I need the wheel that drives a layshaft in a robot's wrist. The layshaft's own teeth (16, module 3, shift +0.3) stop at full height at a shoulder, 55.8 mm across. From there they run on for 21 mm, turned down to 50.05 mm over their tips, for you to use.

Call that shoulder zero, outwards positive. The driving pinion has 14 teeth, module 2.5, shift +0.3, from 1 to 21 mm, on an axis 100 mm away. The ratio should be about 4.7. A large gear on the other side reaches past your wheel's rim, and its face is at −1. The gearbox cover is at 23.

The layshaft passes on 300 N m steadily and 500 at peak, in both directions, without any play on the shaft. Oil bath. 800 a year.

Sixty-six teeth give 66 / 14 = 4.71, and 2.5 × (14 + 66) / 2 = 100 mm. A shift of −0.3 balances the pinion's. The rim is 168.5 mm across, and at peak its teeth carry 500 / 0.0825 = 6.1 kN over 18 mm of width.

The shaft already has teeth where the wheel sits, so the bore is splined to match all sixteen. They drive both ways with 0.02 mm between the flanks, and a press of 0.05 mm over the tips holds the wheel still within that. No separate spline has to be cut on the shaft.

The wheel is 20 mm thick. Its first 2 mm are a 66 mm hub that rests on the shoulder and holds the toothed disc 3 mm away from the large gear's face. On the other side 3 mm remain to the cover.

It is turned, hobbed and case-hardened from 16MnCr5 for the tooth load. The bore and both end faces round it, out to 54 mm, are masked from the case, so that the broach meets no hard skin where the spline runs out at 50 mm. Afterwards the bore is ground to 44 mm, true to the teeth, and then guides the broach that cuts the spline. A spline cut before hardening could warp by more than the 0.02 mm between its flanks.

The model, in build123d:

```python
"""Gear wheel 5."""

import math
from dataclasses import dataclass
from build123d import *

@dataclass
class Seat:
    """A milled round pocket or face from mouth to floor. core: the diameter that is open already; lead: its chamfer; fit: its wall locates something; ground: a wheel finishes it."""
    axis: str
    centre: tuple
    d: float
    mouth: float
    floor: float
    core: float = 0
    lead: float = 0
    fit: bool = False
    ground: bool = False


@dataclass
class Flat:
    """A face milled over a rectangle, from mouth to floor."""
    axis: str
    low: tuple
    high: tuple
    mouth: float
    floor: float


@dataclass
class Holes:
    """Drilled holes from mouth to floor. thread: how deep they are tapped; turns: copies, so many degrees about an axis; clamps: the fixture's screws go through them."""
    axis: str
    spots: list
    d: float
    mouth: float
    floor: float
    thread: float = 0
    pitch: float = 0
    ream: bool = False
    flat: bool = False
    turns: tuple = (0,)
    about: Axis = Axis.Z
    clamps: bool = False


@dataclass
class Keyseat:
    """A slot for a parallel key, between the ends of its straight flanks. corner: the radius of its corners, if its ends aren't round; lead: its chamfer."""
    axis: str
    ends: list
    wide: float
    mouth: float
    floor: float
    corner: float = None
    lead: float = 0


@dataclass
class Arcs:
    """Round-ended slots along a circle about the axis, each so many degrees to both sides of its angle."""
    axis: str
    radius: float
    angles: tuple
    swing: float
    wide: float
    mouth: float
    floor: float


@dataclass
class Bolts:
    """A set of cap screws: their heads bear at head, and their thread begins at joint."""
    axis: str
    spots: list
    size: int
    length: int
    head: float
    joint: float

    @property
    def out(self):
        return 1 if self.head > self.joint else -1

    def clear(self, sunk_from=None):
        holes = [Holes(self.axis, self.spots, CLEARANCE[self.size], self.head, self.joint - self.out)]
        if sunk_from is not None:
            holes.insert(0, Holes(self.axis, self.spots, COUNTERBORE[self.size], sunk_from, self.head, flat=True))
        return holes

    def tapped(self, through=0):
        """through."""
        pitch = PITCH[self.size]
        return [tapped(self.axis, self.spots, self.size, self.joint, -self.out * math.ceil(max(self.length - abs(self.head - self.joint) + 1.6 * pitch, through + 2.5 * pitch)))]


def tapped(axis, spots, size, mouth, depth, pitch=0, turns=(0,)):
    """Blind threads; depth is signed along the axis, and the drill goes two pitches further."""
    return Holes(axis, spots, size, mouth, mouth + depth + math.copysign(2 * (pitch or PITCH[size]), depth), abs(depth), pitch, turns=turns)


def polar(radius, angle, centre=(0, 0)):
    return (centre[0] + radius * math.cos(math.radians(angle)), centre[1] + radius * math.sin(math.radians(angle)))


def ring(radius, count, start=0, centre=(0, 0)):
    return [polar(radius, start + 360 * k / count, centre) for k in range(count)]


def bearing_to(a, b):
    return math.degrees(math.atan2(b[1] - a[1], b[0] - a[0]))


def oblong(u0, u1, v0, v1, r=0):
    return [(u0, v0, r), (u1, v0, r), (u1, v1, r), (u0, v1, r)]


PITCH = {3: 0.5, 4: 0.7, 5: 0.8, 6: 1, 8: 1.25, 10: 1.5, 12: 1.75, 16: 2, 20: 2.5, 24: 3}
CLEARANCE = {3: 3.4, 4: 4.5, 5: 5.5, 6: 6.6, 8: 9, 10: 11, 12: 13.5, 16: 17.5}
COUNTERBORE = {6: 11, 8: 15, 10: 18, 12: 20, 16: 26}
PRESS = 0.05
TIGHT, SHANK_TIGHT = 0.02, 0.03  # interference of bearing rings, keyed hubs, dowels and small pinion shanks, and of the large pinions' shanks
PLAY = 0.04
DOWEL_PLAY = 0.03  # an oversize reamer, in the piece that lifts off its dowels
SHIM = 1  # the middle one of a graded set; it is picked to preload a pair of taper bearings, or to place a bevel gear
PINION_1, IDLER_1, CENTRE_1 = (2.5, 18, 0), (2.5, 43, 0), (2.5, 96, 0)
PINION_4, WHEEL_4, LAY_4, RIM_4 = (1.25, 13, 0.4), (1.25, 151, -0.4), (2.5, 14, 0.3), (2.5, 108, -0.3)
CROSS_5 = (2.5, 14, 0.3)
WHEEL_5 = (2.5, 66, -0.3)
LAY_5 = (3, 16, 0.3)
RIM_5 = (3, 64, -0.3)
SPLINES = {LAY_4: (37, 32), LAY_5: (50, 44)}  # a layshaft's teeth run on, turned down, as the spline of its wheel: over their tips, and the wheel's bore
BACKLASH = 0.08
WRIST_BACKLASH = 0.05
CLOSE_GEARS = (LAY_4, RIM_4, CROSS_5, WHEEL_5, LAY_5, RIM_5)


def backlash(size):
    return WRIST_BACKLASH if size in CLOSE_GEARS else BACKLASH


@dataclass(frozen=True)
class Motor:
    """A servo's frame: across flats and cut corners, length, flange (thickness, corner radius), pilot, screw circle and size, shaft (diameter, length, bore), air gap's diameter, pinion's key (wide, high, long, depth in the shank)."""
    flats: float
    diagonal: float
    length: float
    flange: tuple
    pilot: float
    circle: float
    screw: int
    shaft: tuple
    gap: float
    key: tuple

    @property
    def key_at(self):
        """From the shaft's end to the middle of the key."""
        return self.key[2] / 2 + 2

    @property
    def shank(self):
        """The diameter of a pinion where it sits in the shaft."""
        return self.shaft[2] + (SHANK_TIGHT if self.shaft[2] >= 20 else TIGHT)


LARGE = Motor(170, 164, 215, (16, 32), 130, 184, 10, (32, 45, 20), 96, (6, 6, 28, 3.5))
MEDIUM = Motor(120, 116, 240, (12, 24), 95, 132, 8, (28, 60, 14), 68, (5, 5, 22, 3))
GEAR_1_LOW = 342
GEAR_1_WIDE = 22
CENTRE_BOLTS = Bolts("Z", ring(65, 6), 8, 25, GEAR_1_LOW + 13, GEAR_1_LOW)
MOTOR_1_SEAT = 432
NEEDLE = (12, 19, 16)  # NK 12/16 in the cover carries the free end of pinion 4
RIM_5_FROM, RIM_5_WIDE = 110, 44  # flank pressure 1370 MPa at rated torque, with a load factor of 1.4
RIM_5_TO = RIM_5_FROM + RIM_5_WIDE
RIGHT_CEILING = -RIM_5_TO - 24  # inside the gear cover
CROSS_BEARING = 59  # from the bevel pair's apex to the back of the cross shaft's inner bearing
BEVEL_HUB = (19.5, CROSS_BEARING + 0.5)  # the end screw clamps the hub and that bearing's cone against the shaft's shoulder
TILT_HALF = 72
TILT_SEAT = 68
RIM_5_PIN, *RIM_5_SPOTS = ring(39, 12, 45)
RIM_5_BOLTS = Bolts("Y", RIM_5_SPOTS, 10, 65, -120, -TILT_SEAT)  # their friction holds 2950 N m
WAY = {"X": Vector(1, 0, 0), "Y": Vector(0, 1, 0), "Z": Vector(0, 0, 1)}


def point(axis, spot, level):
    u, v = spot[:2]
    return Vector({"X": (level, u, v), "Y": (u, level, v), "Z": (u, v, level)}[axis])


def facing(axis, spot, level, out=1, spin=0):
    """A place on an axis, with its Z along it (out = 1) or against it."""
    return Plane(point(axis, spot, level), point(axis, (1, 0), 0), WAY[axis] * out).location * Rot(0, 0, spin)


def loop(points, radii):
    """A closed wire through points, with its corners rounded."""
    ends = []
    for k, (p, r) in enumerate(zip(points, radii)):
        a, b = (points[k - 1] - p).normalized(), (points[(k + 1) % len(points)] - p).normalized()
        half = math.radians(a.get_angle(b)) / 2
        ends.append((p + a * (r / math.tan(half)), p + (a + b).normalized() * (r / math.sin(half) - r), p + b * (r / math.tan(half))) if r else (p, None, p))
    edges = []
    for (first, middle, last), following in zip(ends, ends[1:] + ends[:1]):
        if middle is not None:
            edges.append(Edge.make_three_point_arc(first, middle, last))
        edges.append(Edge.make_line(last, following[0]))
    return Wire(edges)


def outline(axis, corners, level):
    return loop([point(axis, c, level) for c in corners], [c[2] if len(c) > 2 else 0 for c in corners])


def extruded(axis, corners, start, end):
    return Solid.extrude(Face(outline(axis, corners, start)), WAY[axis] * (end - start))


def revolved(axis, profile, centre=(0, 0)):
    section = loop([point(axis, (centre[0], centre[1] - c[0]), c[1]) for c in profile], [c[2] if len(c) > 2 else 0 for c in profile])
    return Solid.revolve(Face(section), 360, Axis(point(axis, centre, 0), WAY[axis]))


def keyseat_room(cut):
    """What the cutter takes for a slot that opens along its axis."""
    a, b = cut.ends
    with BuildPart() as room:
        with BuildSketch(Plane(facing(cut.axis, ((a[0] + b[0]) / 2, (a[1] + b[1]) / 2), cut.mouth - cut.lead))) as slot:
            SlotCenterToCenter(math.dist(a, b), cut.wide, rotation=bearing_to(a, b))
        extrude(slot.sketch, cut.floor - cut.mouth + cut.lead)
        extrude(slot.sketch, cut.lead, taper=-45)
    return room.part


def arc_rooms(cut):
    with BuildPart() as rooms:
        with BuildSketch(Plane(facing(cut.axis, (0, 0), cut.mouth))) as slots:
            for angle in cut.angles:
                SlotArc(Edge.make_three_point_arc(*(polar(cut.radius, angle + s * cut.swing) for s in (-1, 0, 1))), cut.wide)
        extrude(slots.sketch, cut.floor - cut.mouth, dir=WAY[cut.axis])
    return rooms.solids()


def removed_by(cuts):
    """The solids that a list of cuts takes away."""
    solids = []
    for cut in cuts:
        down = 1 if cut.floor > cut.mouth else -1
        if isinstance(cut, Flat):
            solids.append(extruded(cut.axis, oblong(cut.low[0], cut.high[0], cut.low[1], cut.high[1]), cut.mouth, cut.floor))
        elif isinstance(cut, Keyseat):
            solids.append(keyseat_room(cut))
        elif isinstance(cut, Arcs):
            solids += arc_rooms(cut)
        elif isinstance(cut, Seat):
            r = cut.d / 2
            mouth = [(r + cut.lead, cut.mouth), (r, cut.mouth + down * cut.lead)] if cut.lead else [(r, cut.mouth)]
            solids.append(revolved(cut.axis, [(0, cut.mouth), *mouth, (r, cut.floor), (0, cut.floor)], cut.centre))
        else:
            r = tap_drill(cut) / 2 if cut.thread else cut.d / 2
            thread = [(cut.d / 2, cut.mouth + down * cut.thread), (r, cut.mouth + down * cut.thread)] if cut.thread else []
            tip = 0 if cut.flat else r / math.tan(math.radians(59))
            profile = [(0, cut.mouth), (cut.d / 2, cut.mouth), *thread, (r, cut.floor), (0, cut.floor + down * tip)]
            solids += [revolved(cut.axis, profile, spot).rotate(cut.about, turn) for spot in cut.spots for turn in cut.turns]
    return solids


def tap_drill(holes):
    d = holes.d - (holes.pitch or PITCH[holes.d])
    return round(d + 0.01, 1) if d < 13 else round(d * 2) / 2


@dataclass
class Turned:
    """A round piece: its outside and its bore as (radius, level), both with the level rising."""
    axis: str
    outside: list
    bore: list = None

    def solid(self):
        return revolved(self.axis, self.outside + (self.bore or [(0, self.outside[0][1]), (0, self.outside[-1][1])])[::-1])


def stepped(steps, end, lead=0.5, bore=False):
    """The profile of diameters that each begin at a level, with every proud edge chamfered."""
    side, points = -1 if bore else 1, []
    for k, (d, start) in enumerate(steps):
        stop = steps[k + 1][1] if k + 1 < len(steps) else end
        first, last = (d > 0 and (not 0 <= n < len(steps) or side * (d - steps[n][0]) > 3 * lead) for n in (k - 1, k + 1))
        points += [(d / 2 - side * lead, start), (d / 2, start + lead)] if first else [(d / 2, start)]
        points += [(d / 2, stop - lead), (d / 2 - side * lead, stop)] if last else [(d / 2, stop)]
    return points


def bored(steps, end, lead=0.5):
    return stepped(steps, end, lead, bore=True)


SHAFT_KEY, GEAR_KEY = (32, 18, 28, 11), (8, 7, 32, 4)  # DIN 6885, forms B and A: wide, high, long, depth in the shaft
GEAR_KEY_AT = 39


@dataclass
class Gear:
    """Its size, the blank about Z and the span of the teeth; two keyways (key, bore), a keyseat (key, shaft, level) toward +X, or the teeth that its bore is splined for."""
    size: tuple
    blank: Turned
    span: tuple
    keyway: tuple = None
    keyseat: tuple = None
    spline: tuple = None
    cuts: tuple = ()


def tip(size):
    return size[0] * (size[1] + 2 + 2 * size[2])


def flank_angle(module, teeth, shift, radius, thinned):
    """Half the angle that a 20 degree involute tooth covers at this radius."""
    pressure = math.radians(20)
    lean = math.acos(min(1, module * teeth / 2 * math.cos(pressure) / radius))
    return math.degrees((math.pi / 2 + 2 * shift * math.tan(pressure) - thinned / module) / teeth + math.tan(pressure) - pressure - math.tan(lean) + lean)


def tooth_outline(module, teeth, shift, level):
    root, top = module * (teeth / 2 + shift - 1.25), module * (teeth / 2 + shift + 1.05)
    foot, steps = max(root, module * teeth / 2 * math.cos(math.radians(20))), 4 if teeth < 20 else 2
    flank = [(r, flank_angle(module, teeth, shift, r, backlash((module, teeth, shift)))) for r in (foot + (top - foot) * n / steps for n in range(steps + 1))]
    lines = []
    for k in range(teeth):
        middle = 360 * k / teeth
        rise, fall = ([point("Z", polar(r, middle + s * a), level) for r, a in flank] for s in (-1, 1))
        first, last, following = (point("Z", polar(root, middle + a), level) for a in (-flank[0][1], flank[0][1], 360 / teeth - flank[0][1]))
        lines += [Edge.make_three_point_arc(*side[n:n + 3]) for side in (rise, fall) for n in range(0, steps, 2)]
        lines += [Edge.make_line(rise[-1], fall[-1]), Edge.make_line(last, following)]
        if foot > root:
            lines += [Edge.make_line(first, rise[0]), Edge.make_line(fall[0], last)]
    return Wire(lines)


def spline_broach(size):
    """The corners of the broach for a bore that fits these teeth without play."""
    top, bore = (d / 2 for d in SPLINES[size])
    flank = [(r, flank_angle(*size, r, backlash(size) - TIGHT)) for r in (bore - 0.15, bore + 0.9, top - 0.9, top)]
    corners = [(r, -angle) for r, angle in flank] + [(top, 0)] + flank[::-1]
    return [polar(r, 360 * k / size[1] + angle) for k in range(size[1]) for r, angle in corners]


def key_in(key, shaft, level):
    """A DIN 6885 A key as it lies in a shaft about Z, toward +X."""
    wide, high, long, deep = key
    with BuildPart() as part:
        with BuildSketch(Plane.YZ.offset(shaft / 2 - deep)):
            with Locations((0, level)):
                SlotOverall(long, wide, rotation=90)
        extrude(amount=high)
    return part.part


def keyway_top(key, bore):
    return bore / 2 + key[1] - key[3] + 0.3


def splined_wheel(size, spline):
    return Gear(size, Turned("Z", stepped([(SPLINES[spline][0] + 16, 0), (tip(size), 2)], 20), bored([(SPLINES[spline][1], 0)], 20)), (2, 20), spline=spline)


def layshaft(size, wide):
    return Gear(size, Turned("Z", stepped([(25 + TIGHT, -15), (30, 0), (tip(size), 2), (SPLINES[size][0] + PRESS, 2 + wide), (30, 23 + wide), (25 + TIGHT, 25 + wide)], 40 + wide)), (2, 23 + wide),
                cuts=[Holes("Z", [(0, 0)], 12, -15, 41 + wide)])  # the setting bar passes through


PINION_1_NECK = MOTOR_1_SEAT - LARGE.shaft[1] - GEAR_1_LOW
GEARS = {
    "Pinion 1": Gear(PINION_1, Turned("Z", stepped([(tip(PINION_1), 0), (32, GEAR_1_WIDE), (LARGE.shank, PINION_1_NECK)], 78)), (0, GEAR_1_WIDE),
                     keyseat=(LARGE.key, LARGE.shaft[2], PINION_1_NECK + LARGE.key_at)),
    "Idler gear": Gear(IDLER_1, Turned("Z", stepped([(tip(IDLER_1), 0), (62, GEAR_1_WIDE)], 24.5), bored([(52 - TIGHT / 2, 0), (46, GEAR_1_WIDE)], 24.5)), (0, GEAR_1_WIDE)),  # it hangs on its bearing by the lip
    "Centre gear": Gear(CENTRE_1, Turned("Z", stepped([(tip(CENTRE_1), 0)], GEAR_1_WIDE), bored([(110, 0), (148, 13)], GEAR_1_WIDE)), (0, GEAR_1_WIDE), cuts=Bolts("Z", CENTRE_BOLTS.spots, 8, 25, 13, 0).clear()),
    "Pinion 4": Gear(PINION_4, Turned("Z", stepped([(MEDIUM.shank, -28), (tip(PINION_4), 0), (NEEDLE[0], 21)], 38.5, 0.8)), (0, 21), keyseat=(MEDIUM.key, MEDIUM.shaft[2], -MEDIUM.key_at)),
    "Gear wheel 4": splined_wheel(WHEEL_4, LAY_4),
    "Layshaft 4": layshaft(LAY_4, 38),
    "Tube gear": Gear(RIM_4, Turned("Z", stepped([(158, 0), (tip(RIM_4), 12)], 48), bored([(120, 0), (230, 29)], 48)), (12, 48), keyway=(SHAFT_KEY, 120)),
    "Cross shaft": Gear(CROSS_5, Turned("Z", stepped([(24 + TIGHT, BEVEL_HUB[0] + 1.5), (25 + TIGHT, BEVEL_HUB[1] + 0.5), (30, CROSS_BEARING + 15), (tip(CROSS_5), RIM_5_TO + 2), (30, RIM_5_TO + 22), (25 + TIGHT, -RIGHT_CEILING)], 15 - RIGHT_CEILING)),
                        (RIM_5_TO + 2, RIM_5_TO + 22), keyseat=(GEAR_KEY, 24, GEAR_KEY_AT), cuts=[tapped("Z", [(0, 0)], 8, BEVEL_HUB[0] + 1.5, 17)]),
    "Gear wheel 5": splined_wheel(WHEEL_5, LAY_5),
    "Layshaft 5": layshaft(LAY_5, RIM_5_WIDE + 2),
    "Tilt gear": Gear(RIM_5, Turned("Z", stepped([(100 - PLAY, TILT_SEAT), (100 + TIGHT, TILT_HALF + 1), (118, 107 + SHIM), (tip(RIM_5), RIM_5_FROM)], RIM_5_TO), bored([(0, TILT_SEAT), (100, -RIM_5_BOLTS.head)], RIM_5_TO)),
                      (RIM_5_FROM, RIM_5_TO), cuts=[*Bolts("Z", RIM_5_BOLTS.spots, 10, 65, -RIM_5_BOLTS.head, TILT_SEAT).clear(), Holes("Z", [RIM_5_PIN], 12 + DOWEL_PLAY, TILT_SEAT, 2 - RIM_5_BOLTS.head, ream=True)]),
}
gear = GEARS["Gear wheel 5"]

low, high = gear.span
gaps = Face(Wire.make_circle(tip(gear.size) / 2 + 2, Plane.XY.offset(low)), [tooth_outline(*gear.size, low)])
with BuildPart() as piece:
    add(gear.blank.solid())
    if gear.cuts:
        add(removed_by(gear.cuts), mode=Mode.SUBTRACT)
    if gear.keyway:
        Box(2 * keyway_top(*gear.keyway), gear.keyway[0][0], 4 * high, mode=Mode.SUBTRACT)
    if gear.spline:
        add(extruded("Z", spline_broach(gear.spline), low - 30, high + 30), mode=Mode.SUBTRACT)
    if gear.keyseat:
        add(key_in(*gear.keyseat), mode=Mode.SUBTRACT)
    extrude(gaps, high - low, dir=(0, 0, 1), mode=Mode.SUBTRACT)

result = piece.part
```
